A small sliding table runs on two rods between a pair of end supports, and a hand-turned screw moves it. Design the end support; the same piece serves front and rear.

- Datum: deck surface z = 0, middle x = 0, face toward the table y = 0.
- Rods: Ø10, axes at x = ±60, z = 39.5. Each enters 7.5 mm past y = 0 and must not come out.
- Screw: axis at x = 0, z = 38. Its plain bush is Ø8 outside, with a Ø12 flange that bears on y = 0 and takes the thrust. A knob turns against the outer face, 14 mm from y = 0.
- The table is 156 mm wide, its top at z = 62, and runs against this piece at the end of travel.
- Deck: 5.5 mm holes at x = ±40, 7 mm behind y = 0. M5 screws rise 7.3 mm above it.
- A hand may push the table with 100 N.
- 400 a year, indoor use.

Everything enters from one face or from below, so a plain slab of flat 6061 bar is enough: 156 × 14 × 62 mm. It is as wide as the table and ends level with its top, and so stops it over the full section.

The rod seats are Ø10.02 and 8 mm deep. They are blind, with 6 mm of metal behind them, so the opposite piece traps the rods without screws. The bush's Ø8 seat goes right through for the knob's journal. All three are reamed in one set-up, since an error in their spacing would make the table bind.

The foot has two M5 threads, 12 mm deep. A 100 N push at the top edge tips the slab about its 14 mm foot: 100 × 62 / 7 = 890 N, or 445 N a screw, which M5 in aluminium carries easily. The part is tumbled and left bright.

CAD program (CadQuery, mm):

```python
"""Table end. y = 0 is the middle of its thickness; the face toward the table lies at y = 7."""

import cadquery as cq

SEAT_LEAD_IN = 0.3
END_THICK, GUIDE, ROD_SEAT = 14, 10, 8
JOURNAL_BUSH = (8, 10)
ROD_RISE = 1.5  # of the rods' axes above the lead screw's
TABLE_END = (156, END_THICK, 62)
TABLE_RODS, TABLE_AXIS, TABLE_SCREWS = 120, 38, 80


def pair(span, y=0):
    return [(-span / 2, y), (span / 2, y)]


def below(z=0):
    """A face that looks down; places on it are (x, -y)."""
    return cq.Workplane(cq.Plane((0, 0, z), (1, 0, 0), (0, 0, -1)))


def behind(y):
    """A face that looks to the rear; places on it are (-x, z)."""
    return cq.Workplane(cq.Plane((0, y, 0), (-1, 0, 0), (0, 1, 0)))


def seats(body, face, places, diameter, depth):
    """Close bores, with a lead-in."""
    return (
        body.copyWorkplane(face)
        .pushPoints(places)
        .cskHole(diameter, diameter + 2 * SEAT_LEAD_IN, 90, depth)
    )


def rod_seats(body, span, z):
    """Two blind seats for guide rods and the seat of the lead screw's bush, in the rear face of an end block."""
    rear = behind(END_THICK / 2)
    body = seats(body, rear, pair(span, z + ROD_RISE), GUIDE + 0.02, ROD_SEAT)
    return seats(body, rear, [(0, z)], JOURNAL_BUSH[0], END_THICK)


def make_table_end():
    plate = cq.Workplane("XY").box(*TABLE_END, centered=(True, True, False))
    plate = rod_seats(plate, TABLE_RODS, TABLE_AXIS)
    return plate.copyWorkplane(below()).pushPoints(pair(TABLE_SCREWS)).hole(5, 12)


result = make_table_end()
```
